Needed: a cover that keeps water and dirt off the shaft end in the wheel of an indoor cleaning robot.
- It fits a bore in the aluminium wheel hub, 84 mm in diameter and 14 mm deep, open to the outside.
- On the bore's floor, in the middle, lie a washer of 23 mm and a screw head of 13 mm. Together they stand 12 mm high and must not be touched.
- The hub's keyway, 6 mm wide, opens into the bore beside the washer. A gap of 0.3 mm over the key leads through to the back of the wheel.
- The joint must keep out splashed detergent water.
- It turns with the wheel at about 160 rpm and carries no load beyond a knock from a shoe.
- A technician must get it off with an ordinary screwdriver and put it back by hand, many times over.
- It is in plain view.
- 600 a year.

An O-ring can both seal this cap and hold it, so it needs no screws. I turn it from acetal bar, which shrugs off alkaline water and takes a clean groove; 600 a year doesn't call for a mould.

The seat is 83.8 in the 84 bore. A groove 4 wide with its floor at 79.2 takes a 79 x 3 ring. The ring has 2.4 mm of radial room for its 3 mm cord, a squeeze of 20 percent.

As the cap goes in, the air ahead of the ring leaves by the keyway; shut in, it would push the cap back with about 400 N. The cap seals only the outside: water splashed on the back of the wheel can still creep in over the key, so wipe the bore dry whenever the cap is off.

The cap is a cup 17.5 long with a 4 mm face. Inside, the face stands 13.5 above the bore's floor, which leaves 1.5 over the screw head. The 72 mm inner bore leaves 3.6 mm of wall behind the ring groove.

Outside, the face stands 3.5 proud of the hub. A second groove, 1.5 wide, straddles the hub's edge and leaves 1 mm showing for the screwdriver's blade.

The model, in FreeCAD:

```python
"""Hub cap. An O-ring holds it in the hub; a screwdriver in the outer groove prises it out.
z runs outward along the axle; the floor of the hub's bore lies at z = 108."""

import FreeCAD as App
import Part
from FreeCAD import Vector

TYRE_W = 50
HUB_AT = 79
TYRE_AT = 72
HUB_L = 29
CAP_D = 84
CAP_GROOVE = (79.2, 113, 4)


def turned(profile):
    """A profile of (diameter, z), revolved about z."""
    points = [Vector(d / 2, 0, z) for d, z in profile]
    face = Part.Face(Part.makePolygon(points + points[:1]))
    return face.revolve(Vector(0, 0, 0), Vector(0, 0, 1), 360)


def ring(bore, outside, height):
    return turned([(bore, 0), (outside, 0), (outside, height), (bore, height)])


TYRE_END = TYRE_AT + TYRE_W
CAP_SEAT, CAP_BORE, CAP_FACE, PRY_GROOVE = CAP_D - 0.2, CAP_D - 12, TYRE_END + 3.5, (CAP_D - 3, TYRE_END - 0.5, 1.5)
CAP_PROFILE = [
    (CAP_BORE, HUB_AT + HUB_L),
    (CAP_SEAT - 1, HUB_AT + HUB_L),
    (CAP_SEAT, HUB_AT + HUB_L + 0.5),
    (CAP_SEAT, CAP_FACE - 1),
    (CAP_SEAT - 2, CAP_FACE),
    (0, CAP_FACE),
    (0, CAP_FACE - 4),
    (CAP_BORE, CAP_FACE - 4),
]

cap = turned(CAP_PROFILE)
for floor, z, width in (CAP_GROOVE, PRY_GROOVE):
    cap = cap.cut(ring(floor, CAP_D, width).translated(Vector(0, 0, z)))

result = cap
Part.show(result)
```
